- Job: carries 270 W from a server processor's lid into coolant and closes the underside of a water block.
- Datum: centre of the contact face, x across, y along, z up.
- Lid: 50 x 70 mm, centred, pressed on with up to 1,557 N.
- Manifold: seats on a joint face at z = 3. Its wet room is 46 x 65 mm. An O-ring seals round it, out to 53.6 x 72.6 mm.
- Jet plate: flat, its underside 2.8 mm above the joint face. Coolant enters through a slot along y at x = 0, 51 mm long, and must leave freely all round.
- Eight countersunk M3 screws from below at (±29.5, ±16) and (±12, ±39).
- Four screw heads, 7.6 mm across, stand beside the part at (±29, ±35.5).
- Coolant: water with 25% glycol, 1 l/min, 3.5 bar. The lid may be 25 K above it.
- 1,500 a year.

Heat decides this part, so it is half-hard copper, nickel-plated. Skiving gives 87 fins, 0.3 mm thick at 0.6 mm pitch and 2.8 mm high, so their tips meet the jet plate. That makes 16,900 mm² of fin side, and a film rise of about 3 K. The fins run along x, across the slot, so the flow splits both ways.

They cover 35 x 52 mm. That leaves a moat 5.5 mm wide at the sides and 6.5 mm at the ends for the water to leave by.

The 3 mm floor sees about 50 MPa at 3.5 bar across the sealed span, even with the fins ignored. The countersinks sink the screw heads 0.25 mm below the contact face, and all lie outside the lid, the nearest by 0.4 mm. The outline is 68 x 87 mm with 20 mm corners cut off, which clears the neighbouring screw heads by about 1 mm but leaves the tips of the lid's corners uncovered.

The part in CadQuery (millimetres):

```python
"""Cold plate."""

import cadquery as cq

PLATE_W, PLATE_L, PLATE_CORNER, PLATE_T = 68, 87, 20, 3  # half-hard copper, its contact face lapped
FIN_T, FIN_PITCH, FIN_H, FIN_L, FINS = 0.3, 0.6, 2.8, 35, 87  # channels run along x
SCREW_CLEAR = 3.4
HEAD_D = 6.72
HEAD_SUNK = 0.25
PLATE_SCREWS = [(i * x, j * y) for x, y in [(29.5, 16), (12, 39)] for i in (-1, 1) for j in (-1, 1)]  # with thread locker
CORNER_R = 3
EDGE = 0.3


plate = (
    cq.Workplane("XY")
    .box(PLATE_W, PLATE_L, PLATE_T, centered=(True, True, False))
    .edges("|Z")
    .chamfer(PLATE_CORNER)
    .edges("|Z")
    .fillet(CORNER_R)
    .faces("<Z")
    .edges()
    .chamfer(EDGE)
    .faces("<Z")
    .workplane(origin=(0, 0, 0))
    .pushPoints(PLATE_SCREWS)
    .cskHole(SCREW_CLEAR, HEAD_D + 2 * HEAD_SUNK, 90)
)

fins = (
    cq.Workplane("XY", origin=(0, 0, PLATE_T))
    .rarray(1, FIN_PITCH, 1, FINS)
    .rect(FIN_L, FIN_T)
    .extrude(FIN_H)
)

result = plate.union(fins)
```
